A small screw jack shifts a sign sideways along a carriage. It needs a mount on the outer face of an upright post, 30 mm wide. Datum: that face, and the horizontal screw's axis, 31 mm behind the post's centreline. The screw is 16 mm thick and runs inward past the post.

The jack's base is 70 mm high, and reaches 28 mm behind the axis and 48 mm ahead. It has a spigot 34 mm across and 3 mm high, and M6 threads 27 mm above and below the axis, 20 mm behind and 36 mm ahead of it.

The jack is 94 mm deep; the next post begins 192 mm out. Its motor's nearest edge is 4 mm beyond the base, and the sign at full travel comes 32 mm outside the datum face in the motor's path. Leave 20 mm between them. The sign's back runs 54 mm ahead of the screw's axis, and the mount must stay behind it.

Thrust is 315 N at peak, and the drive weighs about 3 kg. Two a year.

The sign sets the thickness. With 20 mm of clearance the mount must be at least 32 + 20 − 4 = 48 mm thick; I take 52 mm, which gives 24 mm and still leaves 46 mm to the next post. At two a year it is a solid block of 6061 milled from both ends, tumbled and painted, with the jack's own outline, which stays 6 mm behind the sign's back.

A 34 mm recess, 4 mm deep, centres the jack, and a 24 mm hole lets the screw through. Four M6 screws enter from the post's side in counterbores 37 mm deep, so 15 mm of metal stays under their heads and short screws do. The post hides two of them, so the jack goes on first.

Two M6 threads, 24 mm apart on the post's centreline, hold the block. Thrust 31 mm off that line, prying on the post's edge, pulls each screw with about 480 N.

CAD program (build123d, mm):

```python
"""Jack seat, between the post and the jack. Its origin lies on the screw's axis in the face that carries the jack,
52 mm outside the post's face; x points up, y ahead and z outward, away from the post."""

from types import SimpleNamespace as Sizes
from build123d import *

PITCH = {3: 0.5, 4: 0.7, 5: 0.8, 6: 1, 8: 1.25}
CORE = {3: 2.5, 4: 3.3, 5: 4.2, 6: 5, 8: 6.8}  # tap drills
CLEAR = {3: 3.4, 4: 4.5, 5: 5.5, 6: 6.6, 8: 9}  # ISO 273 medium
COUNTERBORE = {6: 11, 8: 15}
LEAD_IN = 0.5
P80 = Sizes(side=80, corner=4, slots=(-20, 20), family=8, lip=4.5, wide=20, straight=7, deep=12.2, tap=8, wall=2.2, web=1.8, boss=5.6, cell=5.8,
            nut=Sizes(l=22, end=8, w=13.5, b=6.4, edge=4, neck=7.8, rib=1.2, ball=3.5, out=1.3, grams=13))
P30 = Sizes(side=30, corner=2, slots=(0,), family=6, lip=3, wide=17, straight=5, deep=9.2, tap=6, wall=1.6, cell=3.3,
            nut=Sizes(l=17, end=6, w=10.6, b=5, edge=3.2, neck=5.9, rib=0.9, ball=3, out=1.2, grams=6.5))
HALF = P80.side / 2
LIFT_RAIL = Sizes(l=1860, w=20, h=17.5, waist=14.6, screw=5, hole=6, head=9.5, sink=8.5, holes=31, strip=(14, 5),
                  top=30, gap=4.6, block_w=44, block_l=77.5, steel_l=50.5, along=36, across=32, deep=8)
PLATE_T = 8
PLATE_X = -HALF - LIFT_RAIL.top  # the carriage plates' rear faces
CARRIAGE_X = PLATE_X - PLATE_T - P30.side / 2
JACK = Sizes(half=35, r=28, h=67, base=12, corner=5, root=6.5, barrel=23, centres=25, worm_z=44, pilot=34, pilot_h=3,
             bolts=[(x, y) for x in (-27, 27) for y in (-20, 36)], bolt_deep=14, thread=10)
CROSS_X = -62
SEAT = Sizes(t=52, bolts=24, throat=24, recess=4, sink=37, thread=18)
X, Y, Z = Vector(1, 0, 0), Vector(0, 1, 0), Vector(0, 0, 1)
DOWN = (Align.CENTER, Align.CENTER, Align.MAX)


def at(origin, z_dir=Z, x_dir=None):
    """A place with its z, and if it matters its x, along the given ways."""
    z_dir = Vector(z_dir)
    return Plane(origin=origin, z_dir=z_dir, x_dir=x_dir or (Y if abs(z_dir.X) > 0.9 else X)).location


def drilled(d, depth):
    """A hole down from each current location."""
    Cylinder(d / 2, depth, align=DOWN, mode=Mode.SUBTRACT)


def tapped(d, depth):
    """A blind thread, with its core hole three pitches deeper."""
    drilled(d, depth)
    drilled(CORE[d], depth + 3 * PITCH[d])


def seated(d, depth):
    """A bore with a lead-in chamfer."""
    drilled(d, depth)
    Cone(d / 2, d / 2 + LEAD_IN, LEAD_IN, align=DOWN, mode=Mode.SUBTRACT)


def jack_base():
    """The outline of the jack's base, with its two rear corners round."""
    with BuildSketch() as plan:
        with Locations((0, -JACK.r)):
            Rectangle(2 * JACK.half, JACK.r + JACK.centres + JACK.barrel, align=(Align.CENTER, Align.MIN))
        fillet(plan.vertices().group_by(Axis.Y)[0], JACK.corner)
    return plan.sketch


SEAT_POST = CROSS_X - CARRIAGE_X  # from the screw's axis ahead to the post's centreline
SEAT_SCREWS = [(side * SEAT.bolts / 2, SEAT_POST) for side in (-1, 1)]

with BuildPart() as seat:
    extrude(jack_base(), amount=-SEAT.t)
    seated(JACK.pilot, SEAT.recess)
    drilled(SEAT.throat, SEAT.t)
    with Locations(*[at((x, y, -SEAT.t), -Z) for x, y in JACK.bolts]):
        drilled(CLEAR[6], SEAT.t)
        drilled(COUNTERBORE[6], SEAT.sink)
    with Locations(*[at((x, y, -SEAT.t), -Z) for x, y in SEAT_SCREWS]):
        tapped(6, SEAT.thread)

result = seat.part
```
